A robot's base has a small bay in its side wall for the battery that remembers the axis positions. A dealer's fitter opens it every two years or so; between visits it must keep out dust and dripping coolant.

Requirements, from the centre of the bay:
- cover a bay 26 mm wide and 90 mm high, with 8 mm corners;
- seat on a machined face with at least 50 x 130 mm free;
- use two M4 threads, 8 mm deep, 53 mm above and below the centre;
- squeeze a rubber gasket to 1 mm thickness;
- clear the battery, whose top lies 1.5 mm below the face;
- be safe to handle with bare fingers;
- 1,500 are needed a year.

The battery lies below the face, so the cover can be flat: 42 x 120 mm with 8 mm corners, laser-cut from 3 mm DC01 sheet. This leaves a gasket land 8 mm wide beside the bay and 15 mm at its ends, where the two 4.5 mm screw holes sit 106 mm apart.

Two screws make the change quick, but the middle of the gasket is then pressed only by the sheet's stiffness. Stiffness goes with the cube of thickness: a 1.5 mm sheet would bow eight times as far under the same gasket force.

Even 3 mm is too little for a gasket of solid rubber. To squeeze it from 1.2 to 1 mm takes at least 0.5 MPa, or 8 N per mm of length on its two 8 mm sides, and under that load the cover would bow about 0.65 mm between its screws. The middle of the gasket would then stay loose and could let coolant in. The gasket's designer is therefore asked for soft closed-cell NBR sponge, 2 mm thick: squeezed to 1 mm it presses with about 0.1 MPa, the cover bows some 0.13 mm, and the middle stays well squeezed. Sponge is too soft to stop the screws at 1 mm, for it presses back with only some 260 N in all. The request therefore includes a steel spacer ring for each screw, 8 mm across and 1 mm thick, in a gasket hole of 8 mm; 4 mm of sponge remain between ring and bay. The cover itself needs no change: the rims of its 4.5 mm holes rest on the rings.

Fitters handle the piece, so it is tumbled to take off the burr of the cut, and then painted.

CAD program (OpenSCAD, mm):

```openscad
// Battery cover, drawn flat where it lies on the robot's base: the centre of the bay is at x = -191, y = 106, with y upward.
// The outer face lies on z = 0, and the gasket's side at z = 3.04.

$fn = 96;

CLEAR_4 = 4.5;  // clearance hole of an M4 screw
BATTERY_AT = [-191, 106];
HATCH = [42, 120];
HATCH_RADIUS = 8;
HATCH_SCREWS = [for (a = [90, 270]) BATTERY_AT + 106 / 2 * [cos(a), sin(a)]];
SHEET = 3.04;
eps = 0.01;

// A rectangle with rounded corners, about the origin.
module outline(size, radius) {
    offset(r = radius)
        square([size[0] - 2 * radius, size[1] - 2 * radius], center = true);
}

difference() {
    translate(BATTERY_AT)
        linear_extrude(height = SHEET)
            outline(HATCH, HATCH_RADIUS);

    for (p = HATCH_SCREWS)
        translate([p[0], p[1], -eps])
            cylinder(d = CLEAR_4, h = SHEET + 2 * eps);
}
```
